Traverse carriage of a take-out robot, 400 a year. Datum: x along the beam, y from its centreline (front negative), z from the rail seats.

- Four guide blocks, tops at z = 30, centres x = -210 and 53, y = ±70, M5 on 36 x 32.
- Demoulding beam on top at z = 55: M8 at x = -160 and -128, y = -84, -12, 78; 8 mm dowels at x = -144, y = -55, 50.
- Belt drive, hanging through: x = -55 to 35, y = -31.5 to 47. Its plate stands at z = 55 on M6 at x = -89, -72, 52, 69, y = 37. Gearbox, 90 mm diameter, axis x = -10, z = 100, behind it.
- Shock absorber M20 x 1.5 facing out at each end, y = 0, z = 42.5, 56 mm sunk, with lock nut: 12.5 kN.
- M8 switch at x = -80, y = -37.
- Chain bracket on the rear edge near x = -78; hood on both ends.

Tipping load 1,300 N m.

The blocks end at z = 30 and the demoulding beam starts at z = 55, so the carriage is a flat plate 25 mm thick. It is milled from aluminium on both sides, 328 x 200 mm, which covers all four blocks' screws. The tipping load puts 1,300 / 0.14 = 9.3 kN on each pair of blocks, through four M5 screws a block.

A 104 x 80 mm window lets the belt drive hang through. The gearbox would just touch the top at z = 55, so a groove 1.5 mm deep runs under it.

The front blocks bear on two pressed-in pins, which set the carriage square to its rail. The rear blocks then follow.

The M20 threads leave only 2.5 mm of metal above and below. The lock nuts bear on the end faces and help pass on the blow. The left thread is blind, and the right one runs into the window. Chain bracket and hood are screwed into the edges.

The part in CadQuery (millimetres):

```python
"""Z carriage."""

import math
import cadquery as cq

DOWEL_PRESS = 0.02
PITCH = {4: 0.7, 6: 1}
BLOCK_H = 30
BLOCK_HOLES = [(along, across) for along in (-18, 18) for across in (-16, 16)]
BLOCK_W = 44
DATUM_PIN = 6  # the blocks on each reference rail bear on a pin; all are tightened on a setting rail
DATUM_ACROSS = (BLOCK_W + DATUM_PIN) / 2
BEAM_W = 200
Z_RAIL_Y = 70
CAM_Y = -37
BRIDGE_FACE = 19.5
BRIDGE_T = 12
DRIVE_FACE = 27
DRIVE_PLATE_T = 20
SADDLE_X, SADDLE_T = (-236, 92), 25
SADDLE_TOP = BLOCK_H + SADDLE_T
Z_BLOCKS = [(x, y) for x in (-210, 53) for y in (-Z_RAIL_Y, Z_RAIL_Y)]
Z_DRIVE_X = -10
WINDOW_HALF = 52
GEARBOX_RELIEF = (24, 1.5)  # in the carriage's top, under the gearbox: wide, deep
Z_DAMPER_Z = BLOCK_H + SADDLE_T / 2
HANGER_FOOT_Z = 38
Z_SENSOR = (-80, CAM_Y)
SLEEVE_GRIP = 4
Z_HANGER_T = 6
Z_HANGER_X = -78.2585  # middle of the Z chain's last link
BLOCK_GRIP = 14.5
DAMPER_D, DAMPER_PITCH, DAMPER_BODY, DAMPER_OUT = 20, 1.5, 64, 8

Z_BLOCK_BOLTS = [(x + a, y + b) for x, y in Z_BLOCKS for a, b in BLOCK_HOLES]
Z_BLOCK_PINS = [(x, y + DATUM_ACROSS) for x, y in Z_BLOCKS if y < 0]
MOUNT_BOLTS = [(Z_DRIVE_X + x, DRIVE_FACE + DRIVE_PLATE_T / 2) for x in (-79, -62, 62, 79)]
BOOM_BOLTS = [(x, y) for x in (-160, -128) for y in (-84, -12, 78)]
BOOM_DOWELS = [(-144, y) for y in (-55, 50)]


def tapped(body, plane, spots, d, length, grip):
    """Blind threads for the screws, with the core hole three pitches deeper."""
    depth = math.ceil(length - grip + 2 * PITCH[d])
    return (
        body.copyWorkplane(plane)
        .pushPoints(spots)
        .cboreHole(d - PITCH[d], d, depth, depth + 3 * PITCH[d])
    )


top = cq.Workplane("XY", origin=(0, 0, SADDLE_TOP))
left = cq.Workplane("ZY", origin=(SADDLE_X[0], 0, 0))
right = cq.Workplane("YZ", origin=(SADDLE_X[1], 0, 0))
back = cq.Workplane("ZX", origin=(0, BEAM_W / 2, 0))

window_y = (-BRIDGE_FACE - BRIDGE_T - 1.5, DRIVE_FACE + DRIVE_PLATE_T + 0.1)
window = (
    cq.Workplane("XY", origin=(Z_DRIVE_X, sum(window_y) / 2, BLOCK_H))
    .box(2 * WINDOW_HALF, window_y[1] - window_y[0], SADDLE_T, centered=(True, True, False))
    .edges("|Z")
    .fillet(6.5)
)
relief = cq.Workplane("XY", origin=(Z_DRIVE_X, DRIVE_FACE, SADDLE_TOP - GEARBOX_RELIEF[1])).box(
    GEARBOX_RELIEF[0], BEAM_W / 2 - DRIVE_FACE, GEARBOX_RELIEF[1], centered=(True, False, False)
)

part = (
    cq.Workplane("XY", origin=(sum(SADDLE_X) / 2, 0, BLOCK_H))
    .box(SADDLE_X[1] - SADDLE_X[0], BEAM_W, SADDLE_T, centered=(True, True, False))
    .edges("|Z")
    .fillet(20)
    .cut(window)
    .cut(relief)
)

part = part.copyWorkplane(top).pushPoints(Z_BLOCK_BOLTS).cboreHole(5.5, 9.5, SADDLE_T - BLOCK_GRIP)
part = part.copyWorkplane(top).pushPoints(MOUNT_BOLTS).hole(6)
part = part.copyWorkplane(top).pushPoints(BOOM_BOLTS + BOOM_DOWELS).hole(8)
part = part.copyWorkplane(top).pushPoints(Z_BLOCK_PINS).hole(DATUM_PIN - DOWEL_PRESS)

# the shock absorbers' fine threads: one blind, one through to the window
damper_depth = DAMPER_BODY - DAMPER_OUT + 3
part = (
    part.copyWorkplane(left)
    .pushPoints([(Z_DAMPER_Z, 0)])
    .cboreHole(DAMPER_D - DAMPER_PITCH, DAMPER_D, damper_depth, damper_depth + 3 * DAMPER_PITCH)
)
part = (
    part.copyWorkplane(right)
    .pushPoints([(0, Z_DAMPER_Z)])
    .hole(DAMPER_D, SADDLE_X[1] - Z_DRIVE_X - WINDOW_HALF)
)

part = part.copyWorkplane(top).pushPoints([Z_SENSOR]).hole(8)  # M8 x 1

# hanger and hood screws
part = tapped(part, back, [(HANGER_FOOT_Z, Z_HANGER_X + x) for x in (-7, 7)], 6, 16, Z_HANGER_T)
part = tapped(part, left, [(48, y) for y in (-Z_RAIL_Y, Z_RAIL_Y)], 4, 10, SLEEVE_GRIP)
part = tapped(part, right, [(y, 48) for y in (-Z_RAIL_Y, Z_RAIL_Y)], 4, 10, SLEEVE_GRIP)

result = part
```
